Wearers set the leg length of a walking aid by hand, without tools. A 5 mm rod slides in a sleeve, and a slit cone on the sleeve's end grips the rod when it is squeezed. Your part does the squeezing.

Datum: the sleeve's end face, heights upward along the rod. Below it the sleeve has an M12 × 1 outside thread, 7.5 mm long, then a neck, then a plain tube 11.5 mm across. A sight hole in the tube has its upper edge 11.1 mm below the datum and must stay visible. The slit cone stands on the datum: 7.8 mm across at 2.6 mm up, then narrowing at 15° a side over 3.6 mm.

One turn must free the rod, and the cone must let go by itself. Hands may be weak, cold or wet. Two per product make 20,000 a year.

Weak hands need diameter, so the skirt is 18 mm across, half as big again as the thread it drives. Above it the outside draws in to an 11.8 mm neck round the rod. A smooth, round skirt of wet acetal would slip in weak fingers, so twelve flutes run along it, about 2 mm wide and 0.8 mm deep. They are open at the mouth and run out above, where the outside draws in, so that the mould can draw off over the neck; they leave at least 1.8 mm of wall.

Inside, a 15° seat matches the slit cone and closes it as the collar is screwed down. At that angle the slope is close to the friction of acetal on acetal, so whether the cone lets go when the thread is eased is to be tested. The rod passes through a 5.6 mm hole and doesn't touch it.

The mouth sits 10 mm below the sleeve's end, 1.1 mm short of the sight hole. It opens from 12.3 mm at the thread to 12.7 mm at its edge, which clears the tube and leads the thread in.

Acetal slides well, and water doesn't trouble it. The collar is moulded with a plain drafted bore and then tapped M12 × 1 over 9.5 mm, which saves an unscrewing core in the mould.

The model, in CadQuery:

```python
"""Collar. The nut that drives the collet, the slit cone, shut. z = 0 is its mouth, 10 mm below the sleeve's end face; z runs up the rod."""

import math
import cadquery as cq

DRAFT = 1
SLEEVE_L = 110
THREAD_D = 12
NUT_D, NUT_Z, NUT_SKIRT, NUT_NECK_D, NUT_NECK, NUT_L, NUT_HOLE = 18, 100, 9.5, 11.8, 4, 19, 5.6
NUT_MOUTH_D = 12.3
NUT_MOUTH = 1.5
NUT_ROOM = 12.5
COLLET_D = 7.8
COLLET_FOOT = 2.6
COLLET_ANGLE = 15
FLUTES, FLUTE_W, FLUTE_H = 12, 2, 0.8  # along the skirt, for weak or wet fingers


def tan(angle):
    return math.tan(math.radians(angle))


r, neck, mouth = NUT_D / 2, NUT_NECK_D / 2, NUT_MOUTH_D / 2
cone = [(COLLET_D / 2 - tan(COLLET_ANGLE) * (z - SLEEVE_L + NUT_Z - COLLET_FOOT), z) for z in (NUT_L - 2.6, NUT_ROOM)]
shoulder, throat = (r - NUT_SKIRT * tan(DRAFT), NUT_SKIRT), (neck, NUT_L - NUT_NECK)

# the arc from shoulder to throat leaves the shoulder at 3 * DRAFT from the vertical
run, rise = shoulder[0] - throat[0], throat[1] - shoulder[1]
bulge = tan((math.degrees(math.atan2(run, rise)) - 3 * DRAFT) / 2) / 2
arc_middle = ((shoulder[0] + throat[0]) / 2 + bulge * rise, (shoulder[1] + throat[1]) / 2 + bulge * run)

collar = (
    cq.Workplane("XZ")
    .polyline([throat, (neck - 0.1, NUT_L), (NUT_HOLE / 2, NUT_L), (NUT_HOLE / 2, cone[0][1]), *cone, (THREAD_D / 2, NUT_ROOM),
               (THREAD_D / 2, NUT_MOUTH), (mouth, NUT_MOUTH), (mouth + 0.2, 0), (r, 0), shoulder])
    .threePointArc(arc_middle, throat)
    .close()
    .revolve(360, (0, 0), (0, 1))
    .faces(">Z").edges(cq.selectors.RadiusNthSelector(-1)).fillet(1)
)

# the flutes widen upward, as the mould draws off over the neck
flute = cq.Solid.makeCone(FLUTE_W / 2, FLUTE_W / 2 + NUT_L * tan(DRAFT), NUT_L)
flutes = (
    cq.Workplane("XY")
    .polarArray(r - FLUTE_H + FLUTE_W / 2, 180 / FLUTES, 360, FLUTES)
    .eachpoint(lambda loc: flute.moved(loc))
)

result = collar.cut(flutes)
```
